Wanted: the small gear on the motor that turns a classroom robot's head. All heights are from the gearbox's face.
1. Shaft: 3 mm, 9 mm long, with a flat that leaves 2.5 mm across. The flat begins at 1 mm.
2. It drives a 69-tooth acetal gear, module 1, 20 degrees, no profile shift, teeth from 3 to 8 mm. The axes are 40.3 mm apart.
3. The head must turn 11/69 as fast as the motor.
4. A mounting plate round the shaft reaches 1.4 mm, its screw heads 2.7 mm, with a recess 5.5 mm across, 0.85 mm above the gearbox's face. The turntable's skirt passes over at 9.5 mm.
5. Torque 0.10 N m lasting and 0.22 N m at a stall, both ways, at up to 115 rpm.
6. It must not work loose or creep down the shaft, and should run without grease.
7. Yearly need: 1,000.

The ratio fixes 11 teeth. Standard gears would stand 40 mm apart, so the remaining 0.3 mm becomes a profile shift, which also thickens the roots that so few teeth would otherwise have thin.

The shaft's flat is the critical place. It is 2.24 mm wide, and at 0.22 N m over a 7 mm bore its edge presses with about 75 MPa. Acetal would yield at that; nylon with 30% glass bears it. With a bore only as long as the 5 mm teeth it would be 106 MPa.

The extra 2 mm is a collar below the teeth, 5 mm across, which goes down into the plate's recess. Its end stops on the end of the flat, so that the pinion finds its height by itself and cannot creep toward the gearbox. The flat's end offers only 0.77 mm² to rest on, and a round lead-in 3.0 mm across at its mouth, as wide as the shaft, would take all of it away. Only the edge of that step would then meet the lead-in's slope, and pressing could drive it in until the collar rubs on the plate, 0.15 mm further down. The lead-in is therefore a 0.1 mm chamfer that follows the D shape of the bore, which leaves about 0.6 mm² to stop on.

The bore is 0.03 mm tight for pressing, with a small lead-in. Teeth and collar draw the same way, so the moulding needs no moving cores.

The part in build123d (millimetres):

```python
"""Pan pinion."""

import math
from functools import cache
from build123d import *

DRAFT = 0.75
MODULE, PRESSURE_ANGLE, BACKLASH, PINION_SHIFT, FACE = 1, 20, 0.09, 0.3, 5
PINION_TEETH = 11
SHAFT_D = 3
SHAFT_FLAT = 1
SHOULDER = 1
COLLAR_D = 5
PAN_GEAR_Z = 57
PAN_MOTOR_Z = 54


def boss(points, d, tip, root, plane=Plane.XY, draft=DRAFT):
    """Round bosses or cored pockets: d across at the tip, with draft toward the root."""
    with BuildPart() as bosses:
        with BuildSketch(plane.offset(root)):
            with Locations(*points):
                Circle(d / 2 + abs(tip - root) * math.tan(math.radians(draft)))
        extrude(amount=tip - root, taper=draft)
    return bosses.part


def polar(r, degrees):
    return r * math.cos(math.radians(degrees)), r * math.sin(math.radians(degrees))


def gear_outline(teeth, shift=0, first=0):
    """An involute gear with the middle of a tooth at the angle first."""
    pitch, alpha = MODULE * teeth / 2, math.radians(PRESSURE_ANGLE)
    base, tip, root = pitch * math.cos(alpha), pitch + MODULE * (1 + shift), pitch - MODULE * (1.25 - shift)
    involute = lambda a: math.tan(a) - a
    thick = MODULE * (math.pi / 2 + 2 * shift * math.tan(alpha)) - BACKLASH
    half = lambda r: math.degrees(thick / (2 * pitch) + involute(alpha) - involute(math.acos(min(base / r, 1))))
    low = max(base, root)
    radii, step = (low, (low + tip) / 2, tip), 360 / teeth
    with BuildSketch() as gear:
        with BuildLine():
            for k in range(teeth):
                at = first + k * step
                for side in (-1, 1):
                    ThreePointArc(*(polar(r, at + side * half(r)) for r in radii))
                    if low > root:
                        Line(polar(root, at + side * half(low)), polar(low, at + side * half(low)))
                Line(polar(tip, at - half(tip)), polar(tip, at + half(tip)))
                Line(polar(root, at + half(low)), polar(root, at + step - half(low)))
        make_face()
    return gear.sketch


def flatted(d, flat):
    """A shaft's section with its flat toward +x."""
    with BuildSketch() as section:
        Circle(d / 2)
        with Locations((flat + d / 2, 0)):
            Rectangle(d, d, mode=Mode.SUBTRACT)
    return section.sketch


@cache
def make_pan_pinion():
    """From the end of the shaft's flat, on which its collar stops."""
    collar = PAN_GEAR_Z - PAN_MOTOR_Z - SHOULDER
    with BuildPart() as pinion:
        extrude(Pos(Z=collar) * gear_outline(PINION_TEETH, PINION_SHIFT), amount=FACE, dir=(0, 0, 1))
        add(boss([(0, 0)], COLLAR_D, 0, collar))
        extrude(flatted(SHAFT_D - 0.03, SHAFT_FLAT - 0.015), amount=collar + FACE, mode=Mode.SUBTRACT)
        chamfer(pinion.faces().sort_by(Axis.Z)[0].inner_wires()[0].edges(), 0.1)  # a lead-in along the D, which leaves the collar a face to stop with
    return pinion.part


result = make_pan_pinion()
```
